- Holds a rope drum on the end of a winch shaft, and keeps the drum's key from walking out.
- Datum: the shaft's end face. The drum's hub stands 1 mm beyond it.
- Drum bore 22 mm, with a keyway that reaches 13.8 mm from the axis.
- One M8 socket screw in the shaft's centre pulls the drum against a shoulder; its head is 13 mm across. Allow 15 kN of clamping force.
- The hub's face lies in a recess 80 mm across and 12 mm deep.
- Indoors, under a roof, where nobody looks often.
- 20 a year.

The screw's force has to cross from a 13 mm head to a hub with a 22 mm hole in it, so this is a small thick plate, not a standard washer. I make it 36 mm across: it covers the keyway, whose corners lie 14.1 mm out, and still has over 3 mm of hub to bear on beyond them.

It is 7 mm thick. Shear round the screw head is 15,000 / (π × 13 × 7) = 52 MPa, which is low for stainless 303. Bending governs: the force goes in at a mean radius of 5.5 mm and comes out at the hub's bore, 11 mm out, so a section across the diameter carries 15,000 × (11 − 5.5) / π = 26,300 N mm. Over (36 − 9) × 7² / 6 = 220 mm³ that is 119 MPa, about half of the 240 MPa or so at which annealed 303 yields. The edge of the hole sees about twice the mean and may yield a little, which does no harm in a ductile plate under a steady load. Since the hub stands 1 mm proud of the shaft, the washer presses on the drum and never bottoms on the shaft.

The hole is 9 mm for the M8 screw. The outer edges have 0.5 mm chamfers. It is turned from bar and parted off; stainless needs no plating.

The part in CadQuery (millimetres):

```python
"""Drum washer. z runs outward along the winch shaft, whose end face lies at z = 60; the washer lies on the drum's hub, from 61 to 68."""

import cadquery as cq

DRUM_HUB_Z = (27, 61)

result = (
    cq.Workplane("XY", origin=(0, 0, DRUM_HUB_Z[1]))
    .circle(36 / 2)
    .circle(9 / 2)
    .extrude(68 - DRUM_HUB_Z[1])
    .edges("%CIRCLE")
    .edges(cq.selectors.RadiusNthSelector(-1))
    .chamfer(0.5)
)
```
